One side wall of a battery box that hangs under an aircraft; 120 a year. Positions are along the box (front positive) and up, from the middle of the two hanging screws.
- Hanging screws: M4, from outside, at ±29 mm.
- The box runs from −120 to +135 mm, and from 15.5 mm up to 112.3 mm down. Its floor, top and back meet this wall with 10 mm flanges of 0.8 mm aluminium, to be joined for good.
- Two 8 mm square bars under the floor carry the payload. Their ends, tapped M4, meet the wall at ±60 mm, 116.3 mm down.
- Two door hinges take M3 screws from outside at +128 mm, at heights +2, −24, −48 and −74 mm.
- Packs slide along the inside, behind 4 mm liners.
- A hard landing puts 321 N on the two hanging screws together, and 74 N on each bar's end.
- Rain.

The flanges are aluminium and have to be joined for good, so 5052 sheet with spot welds is the direct answer. At 1 mm the wall is strong enough: a hanging screw carries 160 N, or 160/5.4 = 30 MPa at the edge of its hole.

The wall is too thin to tap, and nobody can hold a nut behind the packs. The M4 and M3 holes for hangers and hinges are therefore 5.4 and 4.2 mm, for clinch nuts pressed in from inside. These stand less proud than the liners.

The bars lie below the floor, so an ear 24 mm wide hangs down at each and covers the end of the bar. A plain 4.5 mm hole passes its screw, with small fillets where ear meets edge. Payload thus goes from bar to wall to hanger in one plane.

The part stays flat, and laser cutting makes outline and holes together. Its edges are broken before welding, and it is painted.

The part in CadQuery (millimetres):

```python
"""Hinge side."""

import cadquery as cq

CLEAR = {3: 3.4, 4: 4.5}
CLINCH_HOLE = {3: 4.2, 4: 5.4}
BELT_Z = -7
BELLY_R = 28
FLOOR_Z = BELT_Z - BELLY_R
HANGER_Y = 29
HANGER_Z = -51
BOX_BACK = -120
BOX_SEAM = 135
BOX_FLOOR_Z = -162.5
SIDE_T = 1
SHEET = 0.8
BOX_BOTTOM = BOX_FLOOR_Z - SHEET
BOX_TOP = FLOOR_Z - 0.5
DOOR_GAP = 1
BAR = (8, 8)
PAYLOAD_SQUARE = 120
BAR_Z = BOX_BOTTOM - BAR[1] / 2
HINGE_Z = (-62, -112)
HINGE_HOLES = (7.5, 13)


def inner_corners(body, test):
    return body.edges("|Z").filter(lambda e: test(e.Center().x, e.Center().y))


HINGE_Y = BOX_SEAM + DOOR_GAP / 2
SIDE_HANGER_HOLES = [(s * HANGER_Y, HANGER_Z) for s in (1, -1)]
SIDE_BAR_HOLES = [(s * PAYLOAD_SQUARE / 2, BAR_Z) for s in (1, -1)]
SIDE_HINGE_HOLES = [(HINGE_Y - HINGE_HOLES[0], z + s * HINGE_HOLES[1]) for z in HINGE_Z for s in (1, -1)]


def box_side(fitting_holes, thickness):
    """x runs along the box and y up, from 51 mm above the middle of the hanging screws; an ear hangs down at each cross bar."""
    ears = (
        cq.Workplane("XY")
        .pushPoints([(y, z - 7 + 24 / 2) for y, z in SIDE_BAR_HOLES])
        .rect(24, 24)
        .extrude(thickness)
        .edges("|Z")
        .fillet(4)
    )
    side = (
        cq.Workplane("XY")
        .moveTo(BOX_BACK, BOX_BOTTOM)
        .rect(BOX_SEAM - BOX_BACK, BOX_TOP - BOX_BOTTOM, centered=False)
        .extrude(thickness)
        .union(ears)
    )
    side = inner_corners(side, lambda x, y: abs(y - BOX_BOTTOM) < 0.01 and abs(x) < PAYLOAD_SQUARE - 10).fillet(2.5)
    for spots, d in ((fitting_holes, CLINCH_HOLE[3]), (SIDE_HANGER_HOLES, CLINCH_HOLE[4]), (SIDE_BAR_HOLES, CLEAR[4])):
        side = side.cut(cq.Workplane("XY").pushPoints(spots).circle(d / 2).extrude(thickness))
    return side


result = box_side(SIDE_HINGE_HOLES, SIDE_T)
```
